A gripped block has to sit in the same place each time; this piece is its seat. Datum: the rear face and the turning axis.

It fixes to an arm end 25 mm wide and 35 mm high by two M5 threads, 9 mm above and below the axis. Two 4 mm dowels at x ±8 stand out 6 mm.

The blocks are 40 mm high (minus 0.1 to 0.3), 34 to 38 mm wide, and weigh up to 0.5 kg. They come in from the front and rest with their rear end 21 mm ahead of the datum. Two fingers, 26 mm high and centred on the axis, close from the sides to x ±18. Their Ø10 pads, centred 33 mm ahead and 3 mm below the axis, close to x ±15.5.

The slide accelerates at 2 g, and someone may lean on it with 100 N. We make 200 a year.

The fingers hold the block sideways, so the seat has to fix its height and depth. Two lips stand 12 mm ahead of the rest face, 40 mm apart, and the block's own tolerance gives the play. Their last 3.5 mm open at 30° to guide it in.

The lips are 4 mm thick. With 100 N on a corner of a lip's tip, only about 12 mm of the root carries it, with a section modulus of 12 × 4² / 6 = 32 mm³. The root bends at about 100 × 12 / 32 = 38 MPa, and 6061-T6 yields at about 240 MPa, so it is ample. The piece is milled from a block and anodised.

Side channels, 27 mm high, start at x ±14.5. They clear the fingers by 0.5 mm above and below, and the closed fingers by 3.5 mm on the inside. Their corners have a 3.2 mm radius for the cutter. The M5 heads sink 6 mm into the rest face, where the block would otherwise sit on them. Dowels set the position, so the seat can come off and go back without adjustment. To the right of x = 15.5 both lips are stepped back by 6 mm, so they stand only 6 mm ahead of the rest face there and have no lead-in.

The part in CadQuery (millimetres):

```python
"""Nest."""

import math
import cadquery as cq

DRILL_POINT = 0.3  # length of a 118 degree point over its diameter
LEAD = 0.3  # lead-in chamfer of small fits
DOWEL_PLAY = 0.02  # the hole that slips over a dowel

NEST_SCREW_Z, NEST_DOWEL_X = 9, 8
NEST_LEFT, NEST_RIGHT, NEST_H, NEST_L, NEST_FACE = -30, 24.5, 48, 33, 21
NEST_GAP, LIP_LEAD, LIP_ANGLE = 40, 3.5, 30  # between the lips; length and angle of their lead-in
NOTCH_X, NOTCH_Y = 15.5, 27
CHANNEL_X, CHANNEL_H, CHANNEL_R = 14.5, 27, 3.2
SCREW_D, SCREW_HEAD_D, SCREW_HEAD_DEPTH = 5.5, 9.5, 6
DOWEL_D, DOWEL_DEPTH = 4 + DOWEL_PLAY, 7
DOWEL_DRILL_D, DOWEL_DRILL_DEPTH = 3.8, DOWEL_DEPTH + 0.6


def block(x0, x1, y0, y1, z0, z1):
    """A box between these faces."""
    return cq.Workplane("XY", origin=(x0, y0, z0)).box(x1 - x0, y1 - y0, z1 - z0, centered=False)


nest = block(NEST_LEFT, NEST_RIGHT, 0, NEST_L, -NEST_H / 2, NEST_H / 2)

# the fingers close into these
channel = (
    cq.Workplane("XY")
    .box(NEST_H, NEST_L, CHANNEL_H, centered=(True, False, True))
    .edges("|Y")
    .fillet(CHANNEL_R)
)
for side in (1, -1):
    nest = nest.cut(channel.translate((side * (CHANNEL_X + NEST_H / 2), 0, 0)))

lip = [
    (NEST_FACE, NEST_GAP / 2),
    (NEST_L - LIP_LEAD, NEST_GAP / 2),
    (NEST_L, NEST_GAP / 2 + LIP_LEAD * math.tan(math.radians(LIP_ANGLE))),
]
nest = nest.cut(
    cq.Workplane("YZ")
    .polyline(lip + [(y, -z) for y, z in lip[::-1]])
    .close()
    .extrude(NEST_H, both=True)
)
nest = nest.cut(block(NOTCH_X, NEST_RIGHT, NOTCH_Y, NEST_L, -NEST_H / 2, NEST_H / 2))

# screw holes, counterbored from the front
nest = (
    nest.copyWorkplane(cq.Workplane("ZX", origin=(0, NEST_FACE, 0)))
    .pushPoints([(NEST_SCREW_Z, 0), (-NEST_SCREW_Z, 0)])
    .cboreHole(SCREW_D, SCREW_HEAD_D, SCREW_HEAD_DEPTH)
)

# reamed dowel holes in the rear face
dowel_hole = (
    cq.Workplane("XY")
    .polyline([
        (0, 0),
        (DOWEL_D / 2 + LEAD, 0),
        (DOWEL_D / 2, LEAD),
        (DOWEL_D / 2, DOWEL_DEPTH),
        (DOWEL_DRILL_D / 2, DOWEL_DEPTH),
        (DOWEL_DRILL_D / 2, DOWEL_DRILL_DEPTH),
        (0, DOWEL_DRILL_DEPTH + DRILL_POINT * DOWEL_DRILL_D),
    ])
    .close()
    .revolve(360, (0, 0, 0), (0, 1, 0))
)
for side in (1, -1):
    nest = nest.cut(dowel_hole.translate((side * NEST_DOWEL_X, 0, 0)))

result = nest
```
